- Problem: a model crane's main boom is an open channel that twists too easily when the crane slews. This piece stiffens it and carries hoses.
- Boom: brass channel 22 mm wide outside, 1 mm thick, inside bend radius 1 mm, open downward; its straight back is 135 mm long. Its walls are 18 to 32 mm deep there, 22 mm on average.
- Datum: outer face of the back, and the boom's nose end.
- Hoses: five of 2 mm, side by side at 2.1 mm pitch, run under the back. They enter at the rear and turn down out of the boom within 10 mm of the nose.
- Below: a hydraulic cylinder whose nipples come up to 7.7 mm below the datum face.
- Load: 2.8 N m of twist.
- Joined for good before painting.
- 100 a year.

An open section of 1 mm sheet has a torsion constant of only about 21 mm⁴. Over 124 mm, 2.8 N m could twist it by some 24°. A closed cell changes that, even a flat one: 21 x 6.1 mm between wall centres gives about 1200 mm⁴, and the same length twists by less than half a degree.

So the piece is a shallow channel of 0.8 mm brass sheet, laser-cut and bent over a mandrel, then silver-soldered between the boom's walls. It is 19.9 mm wide, which leaves a solder gap in the 20 mm boom. Its 5.3 mm flanges lap the walls and end in the boom's bends, which set its height.

Its underside then lies 7 mm below the back's outer face, 0.7 mm clear of the nipples. Inside, 5.2 mm of height remains for the hoses.

At 124 mm long it starts 10 mm behind the nose, so the hoses can turn down there.

The part in CadQuery (millimetres):

```python
"""Boom floor. Closes the boom to a box against twist, and is the duct of the hoses. Its flanges lap the walls and stand in the bends.

x = 0 is its front end, 10 mm behind the boom's nose, and +X points to the rear; z = 0 is its underside, 7 mm below the outer face of the boom's back.
"""

import cadquery as cq

SEAM = 0.1
BOOM_W, BOOM_T = 22, 1
BOOM_FLOOR_L = 124
BOOM_FLOOR_T = 0.8
BOOM_FLOOR_H = 5.3


def channel(length, width, height, t):
    """A folded U, open upward, its inside radius one thickness."""
    outside = (
        cq.Workplane("XY")
        .box(length, width, height, centered=(False, True, False))
        .edges("|X and <Z")
        .fillet(2 * t)
    )
    inside = (
        cq.Workplane("XY", origin=(0, 0, t))
        .box(length, width - 2 * t, height - t, centered=(False, True, False))
        .edges("|X and <Z")
        .fillet(t)
    )
    return outside.cut(inside)


floor = channel(BOOM_FLOOR_L, BOOM_W - 2 * BOOM_T - SEAM, BOOM_FLOOR_H, BOOM_FLOOR_T)

result = floor
```
